Housing for the right-hand worm drive of a pipe crawler, watertight at 5 m. Datum: output axis, at the side plate's inner face; measure tailward, up and inward.

- Cover: flange 92 x 4, spigot 72, O-ring 2 mm; four M5 on 83 at 45°, two M3 level on the same circle.
- Clutch coil, 70 across, seated 64 inward; two M4 on 52, upright.
- Bearing 20 x 32 x 7 behind it, plus 0.5 for a shim.
- Worm axis: 40 up, 37.5 inward. Its bearing, 10 x 30 x 9, ends 35 tailward.
- Motor flange: meets the box 53 noseward; spigot 66 x 6, O-ring 2 mm, four M5 at ±29 across and ±30 up from the worm axis.
- Clutch lead: 22 below and 19 inward of that axis.
- M6 purge valve, facing the tail.

Output 39 N m, worm thrust 1.25 kN. Room: 76 inward, 55 down, 100 up to the guard rail. This rail, 12 thick, reaches 2 inward; at the tail its middle line slopes from 17 tailward and 106 up to 67 tailward and 40 up. Forty a year.

Two bores cross at right angles, and their 40 mm centres decide how the worm meshes. I mill the box from a block of 6061 and anodise it. A casting would need every one of these seats machined too, and 40 a year don't pay for a pattern.

The outside is 103 x 132 x 75, which stays inside the crawler's middle plane. Large radii of 30 and 55 take off the idle corners at the tail. The upper one must stay: it clears the guard rail by 3, and a square corner would hit it.

From the cover's side the bores step down: 92.4, 72, the coil's recess of 70, then the bearing's 32. Coil and bearing so share one axis. A relief of 28 behind the bearing leaves a floor of 2.7.

From the front, a bore of 33 lets the worm's 30 mm bearing pass freely until its last stretch, where the seat grips it. A shoulder of 24 takes the thrust toward the tail, with 9 to 14 of solid wall behind, least under the rounded corner.

The valve's hole breaks into the gear room at the height of the output axis.

The part in build123d (millimetres):

```python
"""Right gearbox, about the output axis: x points tailward, -y up and -z inward.

It is drawn as the left one, with y up, and mirrored at the end.
"""

import math
from build123d import *

FRAME_Y = 76
OUT_X, OUT_Z, WORM_CENTRES = 383, 248, 40
MOTOR_Y = 38.5
GEARBOX_X = 330
GEARBOX_END = 433
GEARBOX_W, GEARBOX_Z0, GEARBOX_Z1, GEARBOX_R = 75, 200, 332, 55
CAN_BORE = 66
SPIGOT_L = 6
TIES = [(x, y) for x in (-29, 29) for y in (-30, 30)]
CLUTCH_WIRE = (19, -22)
WHEEL_ROOM_D, WHEEL_ROOM_DEPTH, COVER_D, COVER_T, COVER_PCD = 72, 64, 92, 4, 83
SHIM_ROOM = 0.5
WORM_BEARING_X = 409
COIL_PCD = 52
CLUTCH_D, COIL_PILOT_L = 70, 4.5  # the coil is centred in a recess that is bored with the 6804's seat
PITCH = {2: 0.4, 2.5: 0.45, 3: 0.5, 4: 0.7, 5: 0.8, 6: 1, 8: 1.25, 10: 1.5, 12: 1.75}  # ISO metric coarse
TAP_DRILL = {2: 1.6, 2.5: 2.05, 3: 2.5, 4: 3.3, 5: 4.2, 6: 5, 8: 6.8, 10: 8.5, 12: 10.2}
TIGHT = 0.01  # of a seat that grips a bearing: k6 on shafts, M7 in bores
GLAND = {1.5: (1.2, 2), 2: (1.6, 2.7)}  # O-ring cord: depth and width of its groove
DOWN = (Align.CENTER, Align.CENTER, Align.MAX)


def polar(r, angle):
    return r * math.cos(math.radians(angle)), r * math.sin(math.radians(angle))


def bolt_circle(pcd, count=4, start=45):
    return [polar(pcd / 2, start + k * 360 / count) for k in range(count)]


def outline(*corners):
    """A face through corners (x, y) or (x, y, radius), listed anticlockwise."""
    with BuildSketch() as face:
        Polygon(*[c[:2] for c in corners], align=None)
        for x, y, *radius in corners:
            if radius and radius[0]:
                fillet(face.vertices().sort_by_distance((x, y, 0))[0], radius[0])
    return face.sketch


def facing(point, way, across=None):
    """A place whose z points along way."""
    return Location(Plane(origin=point, z_dir=way, x_dir=across))


def on_top(points, z):
    return [Location((x, y, z)) for x, y in points]


def hole(d, depth):
    Cylinder(d / 2, depth, align=DOWN, mode=Mode.SUBTRACT)


def lead_in(d, size=0.5):
    """The chamfer at the mouth of a bore d."""
    Cone(d / 2, d / 2 + size, size, align=DOWN, mode=Mode.SUBTRACT)


def seat(d, depth, lead=0.5):
    hole(d, depth)
    lead_in(d, lead)


def tapped(m, depth):
    """A blind thread, drilled three pitches deeper."""
    hole(m, depth)
    hole(TAP_DRILL[m], depth + 3 * PITCH[m])


def ring_seat(d, cord):
    """The step at the mouth of a bore d, which the flange of its spigot closes to an O-ring groove."""
    hole(d + 2 * GLAND[cord][0], GLAND[cord][1])


WORM_AT = MOTOR_Y - FRAME_Y
COVER_SCREWS = bolt_circle(COVER_PCD, 2, 0)
GEARBOX_VALVE = facing((GEARBOX_END - OUT_X, 0, WORM_AT), (1, 0, 0))  # for grease, the leak test and the purge of gearbox and motor housing


def make_left_gearbox():
    x0, x1, y0, y1 = GEARBOX_X - OUT_X, GEARBOX_END - OUT_X, GEARBOX_Z0 - OUT_Z, GEARBOX_Z1 - OUT_Z
    front = facing((x0, WORM_CENTRES, WORM_AT), (-1, 0, 0), (0, 0, 1))
    with BuildPart() as box:
        extrude(outline((x0, y0, 10), (x1, y0, 30), (x1, y1, GEARBOX_R), (x0, y1)), -GEARBOX_W)
        hole(COVER_D + 0.4, COVER_T)
        hole(WHEEL_ROOM_D, WHEEL_ROOM_DEPTH - COIL_PILOT_L)
        with Locations((0, 0, COIL_PILOT_L - WHEEL_ROOM_DEPTH)):
            hole(CLUTCH_D, COIL_PILOT_L)  # the clutch's coil, whose chamfer leads it in
        with Locations((0, 0, -COVER_T)):
            ring_seat(WHEEL_ROOM_D, 2)
        with Locations(*on_top(bolt_circle(COVER_PCD), -COVER_T)):
            tapped(5, 10)
        with Locations(*on_top(COVER_SCREWS, -COVER_T)):
            tapped(3, 7)
        with Locations((0, 0, -WHEEL_ROOM_DEPTH)):
            seat(32, 7 + SHIM_ROOM)  # bearing 6804
            hole(28, 8.3)
        with Locations(*on_top(bolt_circle(COIL_PCD, 2, 90), -WHEEL_ROOM_DEPTH)):
            tapped(4, 6.4)
        with Locations(GEARBOX_VALVE):
            hole(6, 8)  # M6
            hole(5, 16)
        with Locations(front):
            hole(CAN_BORE, SPIGOT_L)
            ring_seat(CAN_BORE, 2)
            hole(33, WORM_BEARING_X - GEARBOX_X - 2)
            with Locations((0, 0, GEARBOX_X + 2 - WORM_BEARING_X)):
                seat(30 - TIGHT, 11)  # bearing 6200
            hole(24, WORM_BEARING_X - GEARBOX_X + 10)
            with Locations(*TIES):
                tapped(5, 10)
            with Locations((-CLUTCH_WIRE[0], CLUTCH_WIRE[1], -SPIGOT_L)):
                hole(4, 25)  # the clutch's lead
    return box.part


with BuildPart() as box:
    add(mirror(make_left_gearbox(), Plane.XZ, mode=Mode.PRIVATE))

result = box.part
```
